Between the turning foot of a toy robot's neck and its head we need a post that a child plugs together.

Measure from the foot's shoulder, upward. The foot's plug is 14.24 square at the root, 8 long, with studs on two opposite faces. The head's plug points down, 14.1 square and 8 long, with one stud on its front face. All studs are 0.35 high, about 2.7 across, and 5 from their shoulder.

A large gear turns with the neck, 12 below the foot's shoulder. The head's lowest gear hangs 24 below the head's shoulder and must clear it. The head is light, well under 55 g. Each joint should part by hand below 50 N, yet not drop off when the 560 g robot is lifted by its head. Make 50,000 a year.

Two plugs face each other, so the post is a square tube with a socket at each end, in ABS.

The studs need walls that give. I slit all four walls 11 deep from each mouth, 1 wide, through a 3 mm hole at 5 for the stud. With every wall alike, the child can plug it in any way round.

Two slits of 11 need more than 22 of length. At 26.5 a closed band of 4.5 is left in the middle to hold the walls together. It also puts the head's lowest gear more than 14 above the one below.

Each socket is 14.2 at its mouth and narrows by 0.6° a side, so cores draw from both ends and the plugs tighten as they go in. The outside is 17.2 at the bottom, which leaves walls of 1.2 to 1.5. A slide on each face forms the holes and slits. A groove 0.3 deep carries the line of the slits over the middle band.

The part in CadQuery (millimetres):

```python
"""Neck post."""

import cadquery as cq

DRAFT = 0.6
BEAM = 17
PLUG = 14.2
STUD_HOLE = 3
STUD_AT = 5
SEAM_W, SEAM_DEPTH = 1, 0.3
SLIT_L = 11                  # so far from a socket's mouth its seams go through, and its walls spring
NECK_L = 26.5


def socket_slits(plane):
    """The holes and slits of both sockets, through the two walls that face along the plane's normal."""
    slits = (
        cq.Workplane(plane)
        .pushPoints([(0, 0), (0, NECK_L)])
        .slot2D(2 * SLIT_L, SEAM_W, 90)
        .extrude(BEAM, both=True)
    )
    holes = (
        cq.Workplane(plane)
        .pushPoints([(0, STUD_AT), (0, NECK_L - STUD_AT)])
        .circle(STUD_HOLE / 2)
        .extrude(BEAM, both=True)
    )
    return slits.union(holes)


def make_neck_post():
    outline = cq.Sketch().rect(BEAM + 0.2, BEAM + 0.2).vertices().fillet(0.6)
    part = cq.Workplane("XY").placeSketch(outline).extrude(NECK_L, taper=DRAFT)

    socket = cq.Workplane("XY").rect(PLUG, PLUG).extrude(NECK_L / 2, taper=DRAFT)
    part = part.cut(socket).cut(socket.mirror("XY", (0, 0, NECK_L / 2)))

    seam = (
        cq.Workplane("XY")
        .box(2, SEAM_W, NECK_L + 2, centered=(True, True, False))
        .rotate((0, 0, 0), (0, 1, 0), -DRAFT)
        .translate((BEAM / 2 + 1.1 - SEAM_DEPTH, 0, -1))
    )
    for angle in (0, 90, 180, 270):
        part = part.cut(seam.rotate((0, 0, 0), (0, 0, 1), angle))

    return part.cut(socket_slits("YZ")).cut(socket_slits("XZ"))


result = make_neck_post()
```
